This is the lowest plate of an indoor delivery robot. It ties wheel guides, columns and battery together; 1,500 a year. Datum: its centre on the underside, y to the rear, mm.
- Room inside the shell: 456 × 525, corner radius 103.5.
- M6 screws from below: columns (±216.5, ±126), (±50, ±248); guide rods (±152, ±40). Each wheel thrusts up to 194 N.
- Tyres 165 × 45 at x ±198, axle 26.5 to 49.5 up.
- Castors swivel about (±143, ±186), sweeping a radius of 69.
- A 200 × 150 battery enters from below, with a strap 50 wide and 198 long in y.
- Screws from below: M4 at (0, ±252), (±88, ±252), (±218, ±152), (±115, ±55).
- Screws from above: M3 at (±47, −127), (±47, −177), (±52, −215).
- A lamp shines down along y −215, 90 long.
- 15 mm sockets pass at (±212, −100), (±190, 100); 12 mm grommets sit at (188, −99), (213, 98).

Nearly everything here is an opening or a hole in one plane, so I laser cut the plate from S235 and zinc plate it. At 4 mm, a tapped M4 hole has 5.7 turns and needs no nut, which matters where screws are driven from below.

The outline is 454 × 523 mm, 1 mm inside the shell all round. The wheel openings start at x 171, 4.5 mm inside the tyres, and run out through the edge. They are 168 mm long, as the tyre's chord grows to 159 mm when the wheel drops.

Each castor gets a 140 mm circle. Its far side lies 102.7 mm from the middle of the corner's arc, but the plate's own radius there is 102.5. A closed circle would leave feather edges, so a cut 116 mm wide opens it to the corner.

The battery opening is a cross: 206 × 158 for the pack, and 56 × 202 for the strap's feet. Between it and each wheel opening 68 mm of plate remains, and the guide rods stand there.

The model, in CadQuery:

```python
"""Bottom plate."""

import math
import cadquery as cq

BASE_WALL = 3.5
CLEAR = {3: 3.4, 3.5: 4, 4: 4.5, 5: 5.5, 6: 6.6, 8: 9}  # clearance holes
SKIRT_HALF, SKIRT_BACK, SKIRT_R = 231.5, 266, 107
POSTS = [(x * 216.5, -126) for x in (-1, 1)] + [(x * 190, 100) for x in (-1, 1)]
WAIST = [(x * 212, -100) for x in (-1, 1)] + POSTS[2:]  # the body stands on four legs, whose studs take nuts under the deck
ACCESS_D = 20  # a socket reaches each nut straight through the bottom plate
FLOOR_T = 4
BUMPER_SCREWS = [(0, 252), (-88, 252), (88, 252), (-218, 152), (218, 152)]
COLUMNS = [(x * 216.5, y * 126) for y in (-1, 1) for x in (-1, 1)] + [(x * 50, y * 248) for y in (-1, 1) for x in (-1, 1)]
ROD_X = 152
ROD_Y = 40
RODS = [(x * ROD_X, y * ROD_Y) for x in (-1, 1) for y in (-1, 1)]
CASTORS = [(x * 143, y * 186) for y in (-1, 1) for x in (-1, 1)]  # as far out as they can swivel inside the skirt
CASTOR_ROOM = 140
BATTERY = (200, 150, 85)
STRAP_W = 50
STRAP_FOOT = 22
TRAY_SCREWS = [(x * 115, y * 55) for x in (-1, 1) for y in (-1, 1)]
BRAKE_AT = (0, -152)
BRAKE_HOLES = (94, 50)
LAMP_Y = -215
LAMP_PITCH = 104
BUMPER_LEADS, LEAD_HOLE = [(188, -99), (213, 98)], 12
SIDES = (-1, 1)


def grid(centre, pitches):
    return [(centre[0] + x * pitches[0] / 2, centre[1] + y * pitches[1] / 2) for x in SIDES for y in SIDES]


def slab(width, length, radius=0):
    """A rectangle of the plate's thickness, its corners rounded."""
    body = cq.Workplane("XY").box(width, length, FLOOR_T, centered=(True, True, False))
    return body.edges("|Z").fillet(radius) if radius else body


SKIRT_CORNER = (SKIRT_HALF - SKIRT_R, SKIRT_BACK - SKIRT_R)  # the middle of a corner's arc
LAMP_SCREWS = [(x * LAMP_PITCH / 2, LAMP_Y) for x in SIDES]
BRAKE_SCREWS = grid(BRAKE_AT, BRAKE_HOLES)

inset = BASE_WALL + 1
sheet = slab(2 * (SKIRT_HALF - inset), 2 * (SKIRT_BACK - inset), SKIRT_R - inset)

for side in SIDES:
    sheet = sheet.cut(slab(89, 168, 8).translate((side * 215.5, 0, 0)))  # drive wheels

sheet = sheet.cut(slab(BATTERY[0] + 6, BATTERY[1] + 8, 4))
sheet = sheet.cut(slab(STRAP_W + 6, BATTERY[1] + 2 * STRAP_FOOT + 8, 4))
sheet = sheet.cut(cq.Workplane("XY").center(0, LAMP_Y).slot2D(LAMP_PITCH - 14, 9).extrude(FLOOR_T))

outward = math.degrees(math.atan2(CASTORS[3][1] - SKIRT_CORNER[1], CASTORS[3][0] - SKIRT_CORNER[0]))
mouth = (
    slab(116, 44)
    .translate((0, 90, 0))
    .rotate((0, 0, 0), (0, 0, 1), outward - 90)
    .translate((SKIRT_CORNER[0], SKIRT_CORNER[1], 0))
)
for opening in (mouth, mouth.mirror("YZ")):
    sheet = sheet.cut(opening).cut(opening.mirror("XZ"))  # a castor's room is open to the corner

for places, d in [
    (CASTORS, CASTOR_ROOM),
    (COLUMNS + RODS, CLEAR[6]),
    (BUMPER_LEADS, LEAD_HOLE),
    (WAIST, ACCESS_D),
    ([(x * way, y * way) for way in SIDES for x, y in BUMPER_SCREWS] + TRAY_SCREWS, 4),
    (LAMP_SCREWS + BRAKE_SCREWS, 3),
]:
    sheet = sheet.cut(cq.Workplane("XY").pushPoints(places).circle(d / 2).extrude(FLOOR_T))

result = sheet
```
